In a 25:1 strain wave gear, this toothed cup is bent oval by rollers and turns the output. Depth runs rearward from its mouth.

- Fixed ring: 52 teeth, tips 59.2 mm, roots 63.8 mm; gaps 3 mm wide at the tips, 1.7 mm at 60.6 mm diameter, 0.8 mm at the roots; from -0.5 to 8.1 mm deep.
- Six rollers, 4 mm wide, from 0.7 mm deep. Their rims reach radius 27.6 mm on the long axis and 27.1 mm at 27° to each side, and can be set by 0.2 mm. They enter through the mouth.
- Output hub: 19.98 mm across, end face at 24.2 mm. The inner ring of its bearing, 20 mm in bore, starts at 25.5 mm and needs backing.
- A 23 mm clamp disc bears at 21.4 mm. Its four 4.84 mm posts, on a 15 mm circle, and four 3 mm pins midway between them take the torque.
- A 6 mm shaft passes through. A fixed plate with a 27 mm hole stands at 23.2 mm.
- Torque 2 N m, peak 3.5; 600 bends a minute, 1200 for short spells.
- 50 a year plus spares, no gear cutters.

The cup must bend about 1.1 mm a side at every half turn of the rollers. PA12 allows that with a printable 1.3 mm wall: strain is 0.65 × 3 × 1.1 / 27.15² = 0.29%, about 5 MPa in the plain wall. It is printed from powder with its axis upright, so the wall bends along the layers. The boss is then faced, bored and reamed.

Two mesh zones at 25:1 call for 50 teeth. They are 2.3 mm high, with 1 mm root radii because the wall flexes between them. The 53 mm bore narrows by 0.2 mm a side toward the mouth, so it lies flatter on the rollers when the cup cones: flat on the side ones, still about 1.6° off on the middle ones. A 0.7 mm lead-in takes them in.

The floor is 1 mm thick and flexes round a stiff 23 mm boss. A 20 mm recess centres the boss on the hub, and its rim backs the bearing. Post holes of 4.8 mm and pin holes of 2.98 mm are press fits. The tooth roots limit life, so the cup is a wear part to be tested.

The part in CadQuery (millimetres):

```python
"""Flexspline."""

from math import hypot, sqrt
import cadquery as cq

OUTPUT_BEARING = (20, 31, 5)  # RAU2005, preloaded crossed rollers that carry the tilting moment on the output
LEAD_IN = 0.3
PIN_PRESS = 0.02
COVER_L, RING_L, REAR_L = 7.4, 13.2, 19.4
PIN_D = 3
LIP_T = 1.6  # behind the output bearing
CUP_TEETH = 50
CUP_TIP_D, CUP_FACE = 60.2, 6
CUP_TOOTH_BASE, CUP_TOOTH_TIP = 1.8, 0.6
CUP_ROOT_R = 1  # nearly a full round, since the wall flexes between the teeth
TOOTH_LEAD_IN = 0.5  # on the ends of the teeth that meet as the cup goes in
CUP_BORE, CUP_WALL, CUP_L, CUP_CORNER = 53, 1.3, 22.4, 0.7
CUP_FLOOR = 1
CUP_GAP = 0.5  # from the ring's front face back to the cup's mouth
TRACK_TAPER, TRACK_L = 0.2, 5.5  # the bore narrows toward the mouth, and so lies flatter on the rollers when the cup cones
MOUTH_LEAD_IN, MOUTH_LEAD_L = 0.7, 0.7  # takes the rollers in
CUP_BOSS_D = 23
HUB_IN_CUP = 1.3
HUB_SCREWS, HUB_CIRCLE = 4, 15
DRIVE_PIN_ANGLE = 45
DISC_BORE = 7
POST_HOLE_D = 4.8
RING_Y = COVER_L
REAR_Y = RING_Y + RING_L
BACK_Y = REAR_Y + REAR_L
CUP_Y = RING_Y + CUP_GAP
OUTPUT_BEARING_Y = BACK_Y - LIP_T - OUTPUT_BEARING[2]
HUB_Y = OUTPUT_BEARING_Y - HUB_IN_CUP
PIN_PRESS_D = PIN_D - PIN_PRESS


def rim_at(part, diameter, z):
    """The round edges of that diameter at that height."""
    return [e for e in part.edges("%CIRCLE").vals() if abs(2 * e.radius() - diameter) < 1e-4 and abs(e.arcCenter().z - z) < 1e-4]


bore, outside, tip = CUP_BORE / 2, CUP_BORE / 2 + CUP_WALL, CUP_TIP_D / 2
base = sqrt(outside**2 - (CUP_TOOTH_BASE / 2) ** 2)
floor, seat, end = CUP_L - CUP_FLOOR, HUB_Y - CUP_Y, OUTPUT_BEARING_Y - CUP_Y
mouth, track = bore - TRACK_TAPER + MOUTH_LEAD_IN, bore - TRACK_TAPER * (1 - MOUTH_LEAD_L / TRACK_L)

tooth = (
    cq.Workplane("XY")
    .polyline([(base - CUP_WALL / 2, 0), (base, -CUP_TOOTH_BASE / 2), (tip, -CUP_TOOTH_TIP / 2), (tip, CUP_TOOTH_TIP / 2), (base, CUP_TOOTH_BASE / 2)])
    .close()
    .extrude(CUP_FACE)
    .val()
)
teeth = (
    cq.Workplane("XY")
    .circle(outside)
    .extrude(CUP_FACE)
    .union(cq.Workplane("XY").polarArray(0, 0, 360, CUP_TEETH).eachpoint(lambda loc: tooth.moved(loc)))
    .edges("|Z")
    .filter(lambda e: hypot(e.Center().x, e.Center().y) < (outside + tip) / 2)
    .fillet(CUP_ROOT_R)
)

cup = cq.Workplane("XY").circle(outside).extrude(CUP_L).faces(">Z").edges().fillet(CUP_CORNER + CUP_FLOOR).union(teeth)

# Bore, with the rollers' track and its lead-in
cup = cup.cut(
    cq.Workplane("XZ")
    .polyline([(0, 0), (mouth, 0), (track, MOUTH_LEAD_L), (bore, TRACK_L), (bore, floor), (0, floor)])
    .close()
    .revolve(360, (0, 0, 0), (0, 1, 0))
)
# Lead-in at the rear ends of the teeth
cup = cup.cut(
    cq.Workplane("XZ")
    .center(tip, CUP_FACE)
    .polygon(4, 2 * TOOTH_LEAD_IN)
    .revolve(360, (-tip, 0, 0), (-tip, 1, 0))
)
cup = cup.newObject(rim_at(cup, CUP_BORE, floor)).fillet(CUP_CORNER)

# Boss that is centred on the hub's end, and whose rim backs the bearing's inner ring
cup = cup.union(cq.Workplane("XY", origin=(0, 0, CUP_L)).circle(CUP_BOSS_D / 2).extrude(end - CUP_L))
cup = cup.newObject(rim_at(cup, CUP_BOSS_D, CUP_L)).fillet(CUP_FLOOR)
cup = (
    cup.copyWorkplane(cq.Workplane("XY", origin=(0, 0, end)))
    .pushPoints([(0, 0)])
    .cboreHole(DISC_BORE, OUTPUT_BEARING[0], HUB_IN_CUP)
    # Holes for the clamp disc's posts and the drive pins
    .polarArray(HUB_CIRCLE / 2, 0, 360, HUB_SCREWS)
    .hole(POST_HOLE_D)
    .polarArray(HUB_CIRCLE / 2, DRIVE_PIN_ANGLE, 360, HUB_SCREWS)
    .hole(PIN_PRESS_D)
)
cup = cup.newObject(
    rim_at(cup, OUTPUT_BEARING[0], end) + rim_at(cup, POST_HOLE_D, floor) + rim_at(cup, PIN_PRESS_D, seat)
).chamfer(LEAD_IN)

result = cup
```
